- Floor of a cart's front bay. Carries the steering gearmotor, a battery charger and a controller.
- Datum: the gearmotor's upright shaft with a new chain; x rearward, y right.
- Welded between a beam with a rounded lower edge (about x = -207), a bulkhead (x = 143.2) and side walls (y = ±295.6). Two ribs run lengthwise beneath, 66 mm each side.
- Gearmotor: stands on top, shaft down; 44 mm spigot; four M10 threads on a 100 mm square. It must slide 15 mm rearward to tension its chain, and 4 mm forward to fit it.
- Chain pull: up to 7.4 kN forward, 41 mm below the gearmotor's face.
- Two lugs are welded on top, ahead of the gearmotor (rear faces at x = -78.5, centres at y = ±50). Their M8 jack bolts push it rearward and keep the chain from pulling it forward along its slots.
- Charger: centre (-35, -190), M5 fixings 170 x 146 mm; its base needs air.
- Controller: centre (-120, 170), M5 fixings 50 x 126 mm.
- M6 earth point at (-170, -270).
- 40 a year.

One flat S235 plate, 3.42 mm thick, laser cut with every opening in place. The ribs beneath take most of the bending from the chain, so the plate can stay thin. Its front edge runs in under the curve of the beam's lower edge, where it is welded.

The gearmotor needs 19 mm of travel, unequal about the datum. All five of its openings are therefore slots, shifted 5.5 mm rearward. Four are 11 mm wide for the M10 bolts. The middle one is 44.5 mm wide, so the 44 mm spigot guides the gearmotor straight while it slides.

The charger and controller get 5 mm holes for press-in studs, so their nuts go on from above and no one has to hold a screw from below. The earth point has a 6 mm hole for the same kind of stud.

Six slots of 100 x 8 mm under the charger open its base to the air below. They lie inside its fixing pattern.

The part in build123d (millimetres):

```python
"""Front floor."""

import math
from build123d import *

LEFT, RIGHT = -1, 1
SIDES = (LEFT, RIGHT)
GAUGE_10 = 3.42
PLATE_6 = 6.35
POST_TUBE = (50.8, 50.8, 4.76, 6)
FRONT_TUBE = (127, 114.3, 4.76, 9.5)
CLEAR = {3: 3.4, 4: 4.5, 5: 5.5, 6: 6.6, 8: 9, 10: 11, 12: 13.5}
HALF = 302
POST = POST_TUBE[0]
FRONT_POST = 510
FRAME_FRONT = FRONT_POST - POST / 2
BULKHEAD_X = FRAME_FRONT - PLATE_6
FRONT = 3
FRONT_HALF = HALF - PLATE_6
BEAM_REAR, BEAM_CORNER = FRONT + FRONT_TUBE[0], FRONT_TUBE[3]
FLOOR_FRONT = BEAM_REAR - BEAM_CORNER + math.sqrt(BEAM_CORNER**2 - (BEAM_CORNER - GAUGE_10) ** 2)  # against the beam's round edge
TAKE_UP, SLACKEN = 15, 4  # travel from a new, taut chain: over 2 % of chain wear, and room to close its link
SLOT_TRAVEL, SLOT_SHIFT = TAKE_UP + SLACKEN, (TAKE_UP - SLACKEN) / 2
GEARMOTOR_X = 335
GEARMOTOR_BOLTS = 100
CHARGER_AT = (300, -190)
CHARGER_HOLES = (170, 146)
STEER_DRIVER_AT = (215, 170)
STEER_DRIVER_HOLES = (50, 126)
EARTH_AT = (165, -270)


def corners(width, height):
    return [(u * width / 2, v * height / 2) for u in SIDES for v in SIDES]


def datum(x, y):
    """A sketch plane in the cart's own measures, for a flat piece whose origin lies at x, y."""
    return Plane((-x, -y, 0))


def holes(points, diameter):
    with BuildSketch(mode=Mode.PRIVATE) as pattern:
        with Locations(*points):
            Circle(diameter / 2)
    return pattern.sketch


def outline(points, radius=0):
    with BuildSketch(mode=Mode.PRIVATE) as shape:
        Polygon(*points, align=None)
        if shape.face().normal_at().Z < 0:
            Polygon(*points[::-1], align=None, mode=Mode.REPLACE)
        if radius:
            fillet(shape.vertices(), radius)
    return shape.sketch


def box_outline(x0, x1, y0, y1, radius=2):
    return outline([(x0, y0), (x1, y0), (x1, y1), (x0, y1)], radius)


def placed(centre, pattern):
    return [(centre[0] + u, centre[1] + v) for u, v in pattern]


FLOOR_STUDS = placed(CHARGER_AT, corners(*CHARGER_HOLES)) + placed(STEER_DRIVER_AT, corners(*STEER_DRIVER_HOLES))
GEARMOTOR_SCREWS = placed((GEARMOTOR_X, 0), corners(GEARMOTOR_BOLTS, GEARMOTOR_BOLTS))

with BuildPart() as floor:
    with BuildSketch(datum(GEARMOTOR_X, 0)):
        add(box_outline(FLOOR_FRONT, BULKHEAD_X, -FRONT_HALF, FRONT_HALF))
        with Locations(*placed((SLOT_SHIFT, 0), GEARMOTOR_SCREWS)):
            SlotCenterToCenter(SLOT_TRAVEL, CLEAR[10], mode=Mode.SUBTRACT)
        with Locations((GEARMOTOR_X + SLOT_SHIFT, 0)):
            SlotCenterToCenter(SLOT_TRAVEL, 44.5, mode=Mode.SUBTRACT)
        add(holes(FLOOR_STUDS, 5), mode=Mode.SUBTRACT)
        add(holes([EARTH_AT], 6), mode=Mode.SUBTRACT)
        with Locations(CHARGER_AT), GridLocations(24, 0, 6, 1):
            SlotOverall(100, 8, rotation=90, mode=Mode.SUBTRACT)  # bare the charger's base to the air below
    extrude(amount=GAUGE_10)

result = floor.part
```
